- Hangs a 0.8 kg camera head from an adhesive dispenser and lets the nozzle through. Datum: nozzle axis and the housing's top face, z up.
- Dispenser above: 40 mm round end, six M4 screws on a 26 mm circle, the first on +x. The nozzle needs 12 mm clear.
- Housing below: recess 34 mm wide, 3.3 deep; then an 18.2 mm bore down to z -16.55; under it a foam ring, 17.5 mm inside, pressed against the window pane at z -18.2; the housing's front edge is at z -21. Three M5 threads at radius 27.25, the first on -y. A 3 mm dowel stands 4 mm proud at (0, -20.5).
- Three camera covers, the first on +y, leave a radius of 22.5 mm free; between them there is room for the M5 screws. Behind the M5 screw that lies 30° from +x towards +y, a connector cap begins 37.5 mm from the axis.
- Adhesive must not reach the housing's inside past the nozzle.
- Shock 120 N in any direction, acting about 12 mm below the dispenser's face.
- 150 a year.

Nozzle and cameras must share one axis, so spigot, sleeve and bore are turned in one chucking from 6061. Milling then gives the outline and holes.

The spigot is 33.96 mm in the 34 mm recess and centres the head; the dowel fixes its angle. The sleeve, 18 mm outside and 12 mm inside, runs the full 21 mm and, with the foam ring that grips it, shuts the nozzle off from the housing's inside.

The plate is 8 mm thick. The M4 holes are threaded 7.5 mm and drilled 9 mm, which would break through the plate alone. They stand over the 3 mm spigot, so they end blind with 1.4 mm left. A sideways 120 N gives 1.4 N m, or about 40 N on the worst M4 screw. These screws do not centre the flange on the dispenser: in the usual 4.5 mm holes it can sit 0.25 mm off. So the bore must be centred on the nozzle before they are tightened.

Between the covers the outline runs out in three lobes to the M5 holes. The lobes end 35 mm from the axis, 2.5 mm short of the connector cap. Elsewhere it keeps to a 21 mm radius, 1.5 mm clear of the covers.

The model, in CadQuery:

```python
"""Flange."""

import math
import cadquery as cq

PODS = (0, -120, 120)  # cameras 1, 2 and 3
BORE = 12
LEAD_IN = 0.4
TAP_DRILL = {2: 1.6, 3: 2.5, 4: 3.3, 5: 4.2, 12: 11.5}
CLEAR = {2: 2.4, 3: 3.4, 5: 5.5}
DEPTH = 21
FLANGE_T, FLANGE_SIDE, FLANGE_TIP, FLANGE_D, FLANGE_BLEND = 8, 19, 35, 42, 6.5
BOLT_R, MOUNT_PCD, MOUNT_COUNT = 27.25, 26, 6
MOUNT_THREAD, MOUNT_DRILL = 7.5, 9
SPIGOT_D, SPIGOT_H, SPIGOT_PLAY = 34, 3, 0.04
SLEEVE_D = 18
DOWEL_D = 3
DOWEL_R = 20.5
DOWEL_HOLE = 5
DOWEL_PLAY = 0.05


def turned(point, angle):
    c, s = math.cos(math.radians(angle)), math.sin(math.radians(angle))
    return point[0] * c - point[1] * s, point[0] * s + point[1] * c


def in_pods(points):
    return [turned(p, a) for a in PODS for p in points]


BOLTS = in_pods([(0, -BOLT_R)])
DOWEL_AT = (0, -DOWEL_R)
MOUNT_HOLES = [turned((MOUNT_PCD / 2, 0), k * 360 / MOUNT_COUNT) for k in range(MOUNT_COUNT)]


def flange_plate():
    """A triangle with cut tips, blended into a round disc."""
    tip = (2 * FLANGE_SIDE - FLANGE_TIP) * math.tan(math.radians(30))
    return (
        cq.Workplane("XY")
        .polyline(in_pods([(tip, -FLANGE_TIP), (-tip, -FLANGE_TIP)]))
        .close()
        .extrude(FLANGE_T)
        .union(cq.Workplane("XY").circle(FLANGE_D / 2).extrude(FLANGE_T))
        .edges("|Z")
        .filter(lambda e: math.hypot(e.Center().x, e.Center().y) < FLANGE_D / 2 + 1)
        .fillet(FLANGE_BLEND)
    )


def blind_hole(d, depth):
    """A drilled hole with its 140 degree point, from z = 0 down."""
    return (
        cq.Workplane("XZ")
        .polyline([(0, 0), (0, -depth - d / 2 * math.tan(math.radians(20))), (d / 2, -depth), (d / 2, 0)])
        .close()
        .revolve(360, (0, 0, 0), (0, 1, 0))
    )


def tapped_hole(d, thread, drilled):
    return blind_hole(TAP_DRILL[d], drilled).union(cq.Workplane("XY").circle(d / 2).extrude(-thread))


def rims(part, z, *diameters):
    """The round edges of these diameters about the z axis at height z."""
    return [e for e in part.edges("%CIRCLE").vals()
            if (e.arcCenter() - cq.Vector(0, 0, z)).Length < 1e-4 and any(abs(2 * e.radius() - d) < 1e-4 for d in diameters)]


def make_flange():
    spigot = SPIGOT_D - SPIGOT_PLAY
    m4_hole, dowel_hole = tapped_hole(4, MOUNT_THREAD, MOUNT_DRILL), blind_hole(DOWEL_D + DOWEL_PLAY, DOWEL_HOLE)
    p = flange_plate().faces(">Z").edges().chamfer(LEAD_IN)
    # Spigot and nozzle sleeve
    for d, length in ((spigot, SPIGOT_H), (SLEEVE_D, DEPTH)):
        p = p.union(cq.Workplane("XY").circle(d / 2).extrude(-length))
    p = p.faces(">Z").workplane(origin=(0, 0, FLANGE_T)).hole(BORE)
    p = p.newObject(
        rims(p, -SPIGOT_H, spigot) + rims(p, -DEPTH, SLEEVE_D, BORE) + rims(p, FLANGE_T, BORE)
    ).chamfer(LEAD_IN)
    p = p.faces(">Z").workplane(origin=(0, 0, FLANGE_T)).pushPoints(BOLTS).hole(CLEAR[5])
    # Dispenser face: 6 x M4 on a 26 circle
    for x, y in MOUNT_HOLES:
        p = p.cut(m4_hole.translate((x, y, FLANGE_T)))
    # The dowel hole is drilled from below
    return p.cut(dowel_hole.rotate((0, 0, 0), (1, 0, 0), 180).translate((*DOWEL_AT, 0)))


result = make_flange()
```
